This plate ties together the welded triangular base of a motion platform. Distances run from the base's centre, and y points to one corner; everything repeats every 120°.
- On top: a beam 120 wide, centred at y = −423, and a corner box 240 square, centred at y = 638. Both are of mild steel and need room for a weld along their edges.
- Below: a foot 10 thick, 220 wide, from y = 458 to 797.
- Floor anchors pass through 12 mm holes at (±97, 783), in line with the foot's.
- An M10 lifting eye at (0, 784) also threads into the foot. It carries a third of 650 kg, about 2.1 kN.
- One M6 earth screw, once only, at (30, −352).
- The middle must stay open for cables and hands.
- Indoor use; 20 a year.

The plate has to join three beams and three corner boxes, leave ledges for welding and keep the middle open. That makes a triangular ring with cut-off tips, laser-cut in one piece from 8 mm S235, which welds readily to the beams.

Each side runs from 342 to 510 mm from the centre. The beam covers 363 to 483, so 21 mm is left inside and 27 mm outside for the fillet welds. At the corners the opening stops at 492, which leaves 26 mm in front of the box. The tips end at 800, just past the foot.

The outline measures 1,513 × 1,310 mm and comes out of a 1,500 mm wide sheet.

The M10 thread is cut through plate and foot together after welding, which gives 18 mm of thread; the eye uses 15 mm of it for the 2.1 kN. The anchor holes are cut to size by the laser.

CAD program (CadQuery, mm):

```python
"""Floor plate."""

from math import cos, radians, sin
import cadquery as cq

THIRDS = (0, 120, 240)
FLOOR_T = 8
FLOOR_OUT, FLOOR_IN, FLOOR_TIP, FLOOR_NOOK = 510, 342, 800, 492  # from the middle: along the beams, then at the corners
ANCHOR_D = 12
ANCHOR_X = 97
ANCHOR_R = 783
EYE_R = 784
EYE_D = 10
BASE_EARTH = (30, -352)
BASE_EARTH_D = 6


def spun(points, angles):
    return [
        (x * cos(radians(a)) - y * sin(radians(a)), x * sin(radians(a)) + y * cos(radians(a)))
        for a in angles
        for x, y in points
    ]


def cut_triangle(side, tip):
    x = (side - tip * sin(radians(30))) / cos(radians(30))
    return spun([(x, tip), (-x, tip)], THIRDS)


FLOOR_ANCHORS = spun([(-ANCHOR_X, ANCHOR_R), (ANCHOR_X, ANCHOR_R)], THIRDS)


def make_floor_plate():
    return (
        cq.Workplane("XY")
        .polyline(cut_triangle(FLOOR_OUT, FLOOR_TIP)).close()
        .polyline(cut_triangle(FLOOR_IN, FLOOR_NOOK)).close()
        .extrude(FLOOR_T)
        .faces(">Z").workplane(origin=(0, 0, 0))
        .pushPoints(FLOOR_ANCHORS).hole(ANCHOR_D)
        .pushPoints(spun([(0, EYE_R)], THIRDS)).hole(EYE_D)
        .pushPoints([BASE_EARTH]).hole(BASE_EARTH_D)
    )


result = make_floor_plate()
```
